A rotary grain distributor has a welded drum under its dish. This plate is the drum's floor, and the gear motor hangs from it. Datum: vertical axis and upper face.
- Gear motor below, 33 kg, 250 Nm: flange 180 mm, spigot 130 mm, six 9 mm holes on 160 mm. It must stand square to a bearing plate 206 mm higher in the drum.
- Drum wall: cone, 430 mm inside at the upper face.
- Six switches on top, every 60°, the first 30° from the front, in line with the motor's holes. Each has two M5 screws at 125 mm radius, 25 mm apart, and must shift 3 mm sideways either way.
- A cam sweeps 5.5 mm above the upper face, out to 95 mm radius.
- A 60.3 mm pipe, leaning 15°, passes 143 mm behind the axis.
- Six 5 mm cables pass 162 mm in front of it.
- Four legs, their outer corners on a 302 mm square, and a terminal box in front are welded underneath.
- 120 a year.

The motor's torque is modest here: 250 Nm over six screws at 80 mm radius is 521 N each. What matters is a true seat. I take 8 mm S235, laser-cut to 429.6 mm, which leaves a weld gap of about 0.15 mm to the cone.

Welding the drum will pull the plate, so the seat is milled afterwards: 184 mm across and 1 mm deep in the underside, with the 130 mm spigot bore cut in the same set-up.

The cam passes over the motor's screws. A hexagon M8 head is 5.3 mm high and would leave 0.2 mm, so the six 9 mm holes are countersunk from above.

Each switch gets two slots, 12 x 6 mm, across the radius. An M5 screw can move 3.5 mm either way in them. The leaning pipe needs a slot of about 65 x 61 mm; it falls between two switches. A 32 mm hole in front takes a grommet for the cables.

The model, in CadQuery:

```python
"""Drive plate. z = 0 is its underside; the upper face, the brief's datum, is at z = 8. The front is toward -Y."""

from math import cos, radians, tan
import cadquery as cq

WALL = 3
THICK = 8
GAP = 0.15  # root gap of welds
DECK_Z = 650
DECK_TOP = DECK_Z + THICK
COVER_R = 222
COVER_LEAN = 25
FLOOR_Z = 872
OUTLETS = 6
DUST_D = 60.3
DUST_Y = 87
DUST_LEAN = 15
GROMMET_Y = -162
GROMMET_D = 32
REDUCER_D = 180
REDUCER_PCD = 160
SPIGOT_D = 130
SEAT_D, SEAT_DEEP = REDUCER_D + 4, 1  # faced after welding, square to the line through both plates
SUNK_HEAD = 2.24  # ISO 10642: head over shank
SWITCH_X = 125
SWITCH_SCREWS = 25
SWITCH_SLOT = (12, 6)
PARKED = -60


def cover_r(z):
    return COVER_R - (z - DECK_Z) * tan(radians(COVER_LEAN))


STATIONS = [PARKED - k * 360 / OUTLETS for k in range(OUTLETS)]

lean = radians(DUST_LEAN)
plate = (
    cq.Workplane("XY")
    .circle(cover_r(DECK_TOP) - WALL / cos(radians(COVER_LEAN)) - GAP)
    .circle(SPIGOT_D / 2)
    .moveTo(0, GROMMET_Y)
    .circle(GROMMET_D / 2)
    .moveTo(0, DUST_Y + (FLOOR_Z - DECK_Z - 1.5 * THICK) * tan(lean))
    .slot2D(DUST_D / cos(lean) + THICK * tan(lean) + 2 * GAP, DUST_D + 4 * GAP, 90)
    .extrude(THICK)
)

switch_slots = (
    cq.Workplane("XY")
    .pushPoints([(SWITCH_X, y * SWITCH_SCREWS / 2) for y in (-1, 1)])
    .slot2D(*SWITCH_SLOT, 90)
    .extrude(THICK)
)
for angle in STATIONS:
    plate = plate.cut(switch_slots.rotate((0, 0, 0), (0, 0, 1), angle))

plate = plate.cut(cq.Workplane("XY").circle(SEAT_D / 2).extrude(SEAT_DEEP))

result = (
    plate.faces(">Z")
    .workplane(origin=(0, 0, 0))
    .polarArray(REDUCER_PCD / 2, 0, 360, 6)
    .cskHole(9, 8 * SUNK_HEAD, 90)  # sunk, so that the cam passes over them
)
```
